The flight controller measures the drone's motion, so it must be kept from the rotors' vibration. Design the carrier between it and its rubber mounts.

The controller is a flat-bottomed case, 44 x 84 mm and 70 g, held by adhesive tape. With its middle as origin, four hollow rubber balls stand on the deck at x ±46, y ±40. Each ball is 14 mm across and 12 mm high. Its upper neck snaps into a 7 mm hole in material 2 mm thick, and stands 1.5 mm proud on top. Leads leave the case at one end and at both sides.

The carrier must not flex noticeably or touch the deck. It is inside the shell, dry but warm. One a drone, 30 a year.

The balls' necks call for 2 mm of thickness, so a flat laser-cut plate does the whole job. I use 6061, tumbled to take off the burrs that would cut the rubber, and anodised.

The middle is 52 x 84 mm, 4 mm wider than the case at each side, so the tape has a full bed. Two cross arms, 14 mm wide with round ends, reach out to the balls. They leave 3.5 mm of metal round each 7 mm hole. The necks stand proud of the plate, so they have to lie beside the case, not under it.

Between the arms the sides stay open. This brings the plate to about 33 g, against 54 g for a full rectangle, and leaves room for leads at the sides. The four inner corners have 6 mm radii, since the arms bend there whenever the controller shakes.

The part in CadQuery (millimetres):

```python
"""Controller tray."""

import cadquery as cq

SHEET_T = 2
FC_Y = -137
FC_W = 44
FC_L = 84
DAMPER_HOLE = 7
DAMPERS = [(x, FC_Y + y) for x in (-46, 46) for y in (-40, 40)]

slots = (
    cq.Workplane("XY")
    .pushPoints([(0, y - FC_Y) for x, y in DAMPERS[:2]])
    .slot2D(2 * DAMPERS[-1][0] + 14, 14)
    .extrude(SHEET_T)
)

tray = (
    cq.Workplane("XY")
    .rect(FC_W + 8, FC_L)
    .extrude(SHEET_T)
    .union(slots)
    .edges("|Z")
    .filter(lambda e: abs(e.Center().x) < FC_W)
    .fillet(6)
    .faces(">Z")
    .workplane(origin=(0, 0, SHEET_T))
    .pushPoints([(x, y - FC_Y) for x, y in DAMPERS])
    .hole(DAMPER_HOLE)
)

result = tray
```
